A tanker's crew climbs a short upright ladder from a bracket beside the chassis to a catwalk on top of the tank. This part is one of the ladder's two uprights.

- Datum: the bracket's top face, which is 40 mm wide. The upright stands on it.
- Five rungs, 370 mm long, meet its inner face at 255, 510, 765, 1,020 and 1,275 mm.
- The catwalk's deck, 370 mm wide with 50 mm edges turned down, passes between the two uprights. Its top is at 1,530 mm, and the upright may not rise above it, because booms swing over.
- Load: one person with tools, 1.5 kN, also pulling outward at mid-height.
- Outdoors, with water and dust; painted together with the tank.
- 60 a year.

The upright is a beam held at the bracket and at the catwalk, 1,530 mm apart. If the climber pulls outward with 1.5 kN at the middle, each of the two takes 1,500 × 1,530 / 8 = 287 N m.

Square tube 40 x 40 x 3 has a section modulus of 4,700 mm³, so the stress is 61 MPa. Mild steel S235 carries that easily and welds to the tank's other steelwork. The 40 mm width also matches the bracket, so the foot stands fully on it.

The tube is sawn square to 1,530 mm, and that is the only operation. The rungs are welded to its flat inner face, so it needs no holes that could let water in. The top ends level with the deck, and the catwalk's turned-down edge gives the weld there its length. A stock plastic insert can shut the open top.

The part in FreeCAD (millimetres):

```python
"""Ladder stile, drawn lying down: x runs up it from its foot on the bracket, along the tube's axis."""

import FreeCAD as App
import Part
from FreeCAD import Vector

FRAME = (40, 40, 3)  # rectangular hollow section: width, height, wall
LADDER_PITCH = 255
LADDER_RUNGS = 5
LADDER_L = LADDER_PITCH * (LADDER_RUNGS + 1)
w, h, wall = FRAME
length = LADDER_L
start = 0


def rounded_bar(w, h, radius):
    bar = Part.makeBox(length, w, h, Vector(start, -w / 2, -h / 2))
    long_edges = [e for e in bar.Edges if e.BoundBox.XLength > length / 2]
    return bar.makeFillet(radius, long_edges)


outer = rounded_bar(w, h, 2 * wall)
inner = rounded_bar(w - 2 * wall, h - 2 * wall, wall)

result = outer.cut(inner)
Part.show(result)
```
